The part holds a mower's cutter motor and slides upright with it, 20 mm down and 22 mm up from the middle setting. At that setting, with its underside as z = 0, a fixed sleeve surrounds it from z 23.5 to 96: six lands leave a 68.24 mm bore, and two opposite slots are 6.5 mm wide. The sleeve is PP-GF30, and its lands and slots are greased with silicone grease. A height cam outside the sleeve, at radius 38 to 41 mm, supports it through the slots at z 70. Arms above allow a top at z 78. The motor is 50 mm across and 58 mm long, with four M3 holes on a 30 mm circle and a 10 mm shaft pointing down. A blade guard screws on from below with four 3.5 mm screws at radius 28.9 mm, and squeezes the flange of a rubber bellows against the underside's edge; the bellows closes the gap to the sleeve. The head weighs 9 N; bumps push up 96 mm off the axis, and it must not jam. Water reaches the underside; 30,000 a year.

Jamming decides the shape. At the lowest setting 33.5 mm of the cup is still guided, so an upward push 96 mm off the axis slides it while friction is below 33.5 / (2 × 96) = 0.17. Dry PP-GF30 on PP-GF30 rubs at about 0.3 and would jam; silicone grease brings this to about 0.1, so the lands and slots must stay greased. Every millimetre of height helps, so the cup is 77 mm tall, 1 mm under the limit.

The outside is a true cylinder of 68 mm, since a drafted one would be loose at one end. It is moulded in PP-GF30 with two slides, whose joint lies on the lugs' line, away from the lands.

Two lugs, 6 mm wide with round undersides, pass through the slots to radius 41.5 mm. They rest on the cam and also keep the cup from turning.

The wall grows from 2.4 mm at the rim to 3 mm at the floor. The guard's four screw bosses stand 0.2 mm clear of the motor and guide it in. An O-ring in the floor's groove seals the motor's face, the screw bosses are blind, and the bellows seals the underside's edge, so water stays below.

CAD program (build123d, mm):

```python
"""Motor cup. Carries the cutter motor; its two lugs ride on the cam. Here z counts from the ground, and the cup's underside is at z = 68."""

import math
from build123d import *

PILOT = 2.8
BOSS = 7.6
DRAFT = 1.5
MOTOR_RING = (38.5, 1.5)
INSIDE_R = 1.5
CUTTER_SHOULDER = 10
CUTTER_PCD = 30
CUP_R, CUP_Z, CUP_TOP, CUP_WALL, CUP_LUG, CUP_SCREW_R = 34, 68, 145, 2.6, 6, 28.9
CAM_R = 41
RAMP_Z = CUP_TOP - 7


def polar(radius, angle):
    return radius * math.cos(math.radians(angle)), radius * math.sin(math.radians(angle))


def lean(height, angle=DRAFT):
    return abs(height) * math.tan(math.radians(angle))


def contour(points, radius=0.0, grow=0.0, z=0.0):
    """The anticlockwise polygon at height z with round corners, grown all round."""
    corners, arcs = [Vector(*p, z) for p in points], []
    for a, b, c in zip([corners[-1], *corners], corners, [*corners[1:], corners[0]]):
        into, out = (b - a).normalized(), (c - b).normalized()
        n, m = Vector(into.Y, -into.X), Vector(out.Y, -out.X)
        mitre, turn = (n + m) / (1 + n.dot(m)), math.copysign(1, into.cross(out).Z)
        r = max(radius + turn * grow, 0.4) * turn if radius else 0
        centre = b + mitre * (grow - r)
        arcs.append([centre + way * r for way in (n, mitre.normalized(), m)])
    edges = []
    for arc, following in zip(arcs, [*arcs[1:], arcs[0]]):
        if radius:
            edges.append(Edge.make_three_point_arc(*arc))
        edges.append(Edge.make_line(arc[2], following[0]))
    return Wire(edges)


def ruled(*wires):
    """The body with straight sides through these outlines; fair curves are joined span to span."""
    if wires[0].edges()[0].geom_type == GeomType.BEZIER:
        return sewn([*(face for a, b in zip(wires, wires[1:]) for face in strip(a.edges(), b.edges())), Face(wires[0]), Face(wires[-1])])
    return Solid.make_loft(wires, True)


def block(points, radius, z0, z1, grow=0.0, draft=DRAFT):
    """A drafted extrusion that has the grown outline at z0 and narrows toward z1."""
    return ruled(contour(points, radius, grow, z0), contour(points, radius, grow - lean(z1 - z0, draft), z1))


def eased(body, z, radius=INSIDE_R):
    """The body with its edges at this height rounded."""
    return body.fillet(radius, [e for e in body.edges() if abs(e.center().Z - z) < 0.01])


def section(*points):
    """A half section through the axis, from (radius, z), or (radius, z, round) at a rounded corner."""
    face = Face(Wire.make_polygon([(p[0], 0, p[1]) for p in points]))
    for r, z, size in (p for p in points if len(p) == 3):
        face = face.fillet_2d(size, [face.vertices().sort_by_distance((r, 0, z))[0]])
    return face


def peg(d, z0, z1, draft=0.5):
    """A round boss or hole, d across at z0, that narrows toward z1."""
    return Solid.revolve(section((0, z0), (d / 2, z0), (d / 2 - lean(z1 - z0, draft), z1), (0, z1)), 360, Axis.Z)


def rod(d, z0, z1):
    return peg(d, z0, z1, 0)


def at(points, shape):
    return [Pos(*p) * shape for p in points]


CUT = Mode.SUBTRACT


def strip(one, other):
    return [Face.make_surface_from_curves(a, b) for a, b in zip(one, other)]


def sewn(faces):
    return Solid(Shell(faces)).fix()


def ring_groove(bore, cord, z, way):
    """Takes an O-ring in the face at z, squeezed by a quarter."""
    return rod(bore + 2.3 * cord, z, z + way * 0.75 * cord) - rod(bore - 0.3 * cord, z, z + way * 0.75 * cord)


CUTTER_SCREWS, CUP_SCREWS = ([polar(r, 45 + 90 * k) for k in range(4)] for r in (CUTTER_PCD / 2, CUP_SCREW_R))
CUTTER_Z = CUP_Z + CUP_WALL

with BuildPart() as cup:
    add(rod(2 * CUP_R, CUP_TOP, CUP_Z))
    with BuildSketch(Plane.YZ):
        with Locations((0, RAMP_Z + CUP_LUG / 2)):
            Circle(CUP_LUG / 2)
            Rectangle(CUP_LUG, CUP_TOP - RAMP_Z - CUP_LUG / 2, align=(Align.CENTER, Align.MIN))
    extrude(amount=CAM_R + 0.5, both=True)
    add(eased(peg(2 * (CUP_R - CUP_WALL) + 0.4, CUP_TOP, CUTTER_Z), CUTTER_Z), mode=CUT)
    add([block([(way * 37.3 - 2.8, -1), (way * 37.3 + 2.8, -1), (way * 37.3 + 2.8, 1), (way * 37.3 - 2.8, 1)], 0, CUP_TOP, RAMP_Z + 3) for way in (1, -1)], mode=CUT)
    add(at(CUP_SCREWS, peg(BOSS - 0.2, CUP_Z + 1, CUP_Z + 13.5)))
    add(at(CUP_SCREWS, peg(PILOT, CUP_Z, CUP_Z + 11.3)) + at(CUTTER_SCREWS, rod(3.4, CUP_Z, CUTTER_Z)) + [rod(CUTTER_SHOULDER + 3, CUP_Z, CUTTER_Z)], mode=CUT)
    add(ring_groove(*MOTOR_RING, CUTTER_Z, -1), mode=CUT)

result = cup.part
```
